This shaft takes the drive out of both sides of a toy robot's body. All positions are from the body's middle plane.

It turns in plain 2.6 mm plastic bores, 10.2 to 13 mm out on each side. Inside, a gear with a 2.6 mm bore and a 2.4 mm long hub drives it; that gear's outer face is at -8.2, and it is fitted from the negative end. A second gear, also with a 2.6 mm bore, runs free on the shaft from -4.9 to +0.2.

Outside, a child pushes a gear onto each end and pulls it off again. Each has a hexagon hole, 2.05 mm across flats, from 13.7 to 19.5 mm, behind a 2.7 mm round mouth. Three ribs on the hole's flats, 0.97 mm from its axis, grip the shaft and keep the gear on.

Torque peaks at 19.5 mN·m in a stall; the normal speed is 83 rpm. Yearly need: 100,000. Budget is tight.

Torque has to enter at one gear and leave at two ends that slip through the bearings. So the journal is 2.5 mm round, and the ends are hexagons 2 mm across flats, small enough to pass the 2.6 mm bores. On a 2 mm circle the peak torque gives 16 x 19.5 / (π x 2³) = 12 MPa, which is little for steel.

The shoulders at ±13.7 mm stop the outer gears. The driving gear slides over the journal and is pressed onto a 2.7 mm seat, knurled for grip, with 0.1 mm of interference. A short cone leads it on. A collar, 3.6 mm across and 0.8 mm long, stops it and leaves 0.1 mm to the free gear.

Turning with two milled hexagons would be slow at 100,000 a year. The ends can be extruded and the seat and collar upset from wire, so the shaft is cold-headed, then knurled and nickel-plated.

The model, in build123d:

```python
"""Output shaft, along z; z = 0 is the body's middle plane."""

from math import cos, radians
from build123d import *

ON_BASE = (Align.CENTER, Align.CENTER, Align.MIN)
UNDER_TOP = (Align.CENTER, Align.CENTER, Align.MAX)
END_FLOAT = 0.2
LEAD_IN = 0.3
PINION_L = 3.5
SHAFT_D = 2.5
END_HEX = 2
KNURL_D = 2.7
SHAFT_COLLAR_D, SHAFT_COLLAR_L, SHAFT_SHOULDER_X = 3.6, 0.8, 13.7
SHAFT_POINT = (0.8, 0.5)  # radius at the tip, and length
LAYER = PINION_L + 0.1
OUTPUT_GEAR_X = -8.2
SECOND_X = OUTPUT_GEAR_X - 0.1
FIRST_X = SECOND_X + LAYER - END_FLOAT
OUTPUT_HUB_L = FIRST_X - OUTPUT_GEAR_X - SHAFT_COLLAR_L - 0.1
GEAR_OUT_X = 19.5


def turned(points):
    """A section in the XZ plane through (radius, z) points, to revolve about z."""
    with BuildSketch(Plane.XZ) as section:
        with BuildLine():
            Polyline(*points, close=True)
        make_face()
    return section.sketch


def hexagon(across_flats):
    with BuildSketch() as outline:
        RegularPolygon(across_flats / 2, 6, major_radius=False)
    return outline.sketch


SHAFT_SEAT_X = (OUTPUT_GEAR_X, OUTPUT_GEAR_X + OUTPUT_HUB_L)

corner_r, (tip_r, point_l) = END_HEX / 2 / cos(radians(30)) + 0.02, SHAFT_POINT
with BuildPart() as shaft:
    revolve(turned([(0, -GEAR_OUT_X), (tip_r, -GEAR_OUT_X), (corner_r, point_l - GEAR_OUT_X), (corner_r, GEAR_OUT_X - point_l), (tip_r, GEAR_OUT_X), (0, GEAR_OUT_X)]), Axis.Z)
    extrude(hexagon(END_HEX), GEAR_OUT_X, both=True, mode=Mode.INTERSECT)
    Cylinder(SHAFT_D / 2, 2 * SHAFT_SHOULDER_X)
    with Locations((0, 0, SHAFT_SEAT_X[0])):
        Cone(SHAFT_D / 2, KNURL_D / 2, LEAD_IN, align=ON_BASE)
    with Locations((0, 0, SHAFT_SEAT_X[1])):
        Cylinder(KNURL_D / 2, OUTPUT_HUB_L - LEAD_IN, align=UNDER_TOP)
        Cylinder(SHAFT_COLLAR_D / 2, SHAFT_COLLAR_L, align=ON_BASE)

result = shaft.part
```
